A drone's foam wing is hollowed from below, and a flat cover has to close its outer hollows and bridge the spar groove; one piece serves each wing, 6,000 a year, and the same piece should fit left and right. With x forward from the main spar and y outboard from the aircraft's centre, the hollows lie within x -52 to -9 and x 17 to 32 from y 220 to 352, x -46 to -12 from 357 to 420, x -38 to -8 from 425 to 510, and x -3 to 26 from 403 to 510. The servo's pocket, x -4 to 28 and y 360 to 396, must stay open, and its 1.4 mm lead runs inboard to a plug of 10 × 6 mm at x 0, y 264, which must be reachable from below.

A flat sheet with no top or bottom can be turned over for the other wing, so one die makes both. I cut it from 3 mm foam sheet, which glues to the wing like to like.

The outline runs from y 214 to 514 and is 92 mm wide at most. It overlaps the hollows by at least 4 mm as a glue land, except at the plug's hole, which opens 5 mm into one, and its rear edge slants in toward the tip as the hollows do.

A notch from y 357 to 398, open to the front, goes round the servo with 2 to 4 mm to spare. From it a slit 3 mm wide runs inboard. The lead is laid in from below and lies within the sheet's thickness. The slit ends in a hole of 27 × 12 mm, where the plug can be gripped and parted without lifting the glued cover.

The foam alone holds neither lead nor plug up: the slit is 1.6 mm wider than the lead, and the hole is open below. Both could drop into the airstream, where the plug may work apart and the aileron go dead. So once they are in, I close slit and hole from below with tape that peels off: a strip of 13 × 87 mm along the slit, then a piece of 37 × 22 mm over the hole. Each laps 5 mm onto the foam beside it, and the second also 5 mm onto the first, so that it peels off alone when the plug has to be reached. The strip ends at the notch, which leaves the servo's pocket open. Whenever the plug has been reached, fresh tape goes over the hole before the wing flies again.

The part in OpenSCAD (millimetres):

```openscad
// Spar strip.

$fn = 96;

COVER = 3;
SPAR_STRIP = [[-56, 214], [36, 214], [36, 357], [-8, 357], [-8, 398], [32, 398], [30, 514], [-42, 514], [-56, 380]];  // round the servo
// the servo's lead and plug lie in the strip: x from and to; rear and width
LEAD_SLIT = [10, 13];
LEAD_HOLE = [-14, 12];
AILERON_PLUG_AT = [0, 264, 79.4];

// A polygon, its corners rounded.
module outline(points, radius) {
    offset(r = -radius) offset(delta = radius)
        offset(r = radius) offset(delta = -radius)
            polygon(points);
}

// The spar strip, slit from the servo to the hole for its plug; tape closes both from below.
function strip_outline() =
    let (
        rear = LEAD_SLIT[0], front = LEAD_SLIT[1],
        back = LEAD_HOLE[0], width = LEAD_HOLE[1],
        y = AILERON_PLUG_AT[1],
        end = SPAR_STRIP[2][1],
        slit = [
            [front, end], [front, y - width / 2], [back, y - width / 2],
            [back, y + width / 2], [rear, y + width / 2], [rear, end]
        ]
    )
    concat(
        [for (i = [0 : 2]) SPAR_STRIP[i]],
        slit,
        [for (i = [3 : len(SPAR_STRIP) - 1]) SPAR_STRIP[i]]
    );

rim = strip_outline();

linear_extrude(height = COVER) outline(rim, radius = 1);
```
